- The screw of a hand-operated vent on a vacuum pump. Shut, it seals. Unscrewed by about half a turn, it lets air in gently, so that the spinning rotor slows without a shock.
- Datum: a flat on the pump's side, with a G1/8 thread through the 12 mm wall.
- On the flat lie an O-ring, 9 × 2 mm, and round it a steel stop ring, 13.5 mm inside, 16 mm outside and 1.5 mm high.
- A plastic hand knob grips the outer end, from 6 to 10.5 mm outside the datum, in a 16 mm round socket.
- Air pressure on the sealed area presses it inwards with up to 13 N.
- One side sees vacuum, the other room air and fingers.
- 2,000 a year.

Air needs a way past the thread that opens only when the O-ring is free. I drill the stem 3 mm up the middle and cross it with a 1.5 mm hole in the thread relief, just under the head. Shut, that hole lies inside the O-ring. Half a turn lifts the head by 0.45 mm, about the ring's squeeze, and air starts to pass. The cross hole's two mouths add up to 3.5 mm², which limits the flow to roughly 0.7 l/s of room air.

The head is 16 mm across, so it lands on the steel ring and the O-ring is always squeezed to 1.5 mm, however hard someone tightens it. The thread reaches 11 mm into the 12 mm wall.

The stem is turned from 304 stainless, which stays clean in vacuum. Its head is 9 mm long and the knob is moulded over the outer half. On a plain round head only the plastic's shrinkage would hold the knob, and that fades as plastic creeps. So the outer 4 mm of the head has a diamond knurl of 1 mm pitch, up to 0.4 mm deep, which the plastic fills, to hold the knob against twisting and pulling. The knurl is cut, not rolled, so that it stays within 16 mm, and it stops short of the knob's inner edge, where the mould closes on the plain head. Its grip against twisting must still be tested.

The part in OpenSCAD (millimetres):

```openscad
// Vent stem. z = 0 is the underside of the head, 1.5 mm outside the datum when shut; z points outward.

$fn = 96;

G18 = 9.73;  // outer diameter of the thread
G18_NECK = 4.2;
KNOB_H = 8;
KNOB_GAP = 4.5;
KNOB_WALL = 3.5;
VENT_R = 8;
VENT_L = 12.5;
VENT_BORE = 3;
VENT_CROSS = 1.5;
VENT_NECK_L = 2;
KNURL_L = 4;  // diamond knurl under the moulded knob
KNURL_DEPTH = 0.4;
KNURL_LEAN = 30;
KNURLS = 44;  // grooves each way, 1 mm apart

VENT_HEAD = KNOB_GAP + KNOB_H - KNOB_WALL;
VENT_STEM = [
    [VENT_BORE / 2, -VENT_L],
    [G18 / 2 - 0.7, -VENT_L],
    [G18 / 2, -VENT_L + 0.7],
    [G18 / 2, -VENT_NECK_L],
    [G18_NECK, -VENT_NECK_L],
    [G18_NECK, 0],
    [VENT_R - 0.4, 0],
    [VENT_R, 0.4],
    [VENT_R, VENT_HEAD - 0.5],
    [VENT_R - 0.5, VENT_HEAD],
    [0, VENT_HEAD],
    [0, 0.5],
    [VENT_BORE / 2, 0.5]
];

difference() {
    rotate_extrude()
        polygon(VENT_STEM);
    // Knurl: V grooves that lean both ways, cut into the head so that it stays within its diameter
    for (k = [0 : KNURLS - 1])
        for (way = [-1, 1])
            rotate([0, 0, k * 360 / KNURLS])
                translate([VENT_R, 0, VENT_HEAD - KNURL_L / 2])
                    rotate([way * KNURL_LEAN, 0, 0])
                        rotate([0, 0, 45])
                            cube([KNURL_DEPTH * sqrt(2), KNURL_DEPTH * sqrt(2), KNURL_L / cos(KNURL_LEAN)], center = true);
    translate([0, 0, -VENT_NECK_L / 2])
        rotate([90, 0, 0])
            cylinder(d = VENT_CROSS, h = 2 * VENT_R, center = true);
}
```
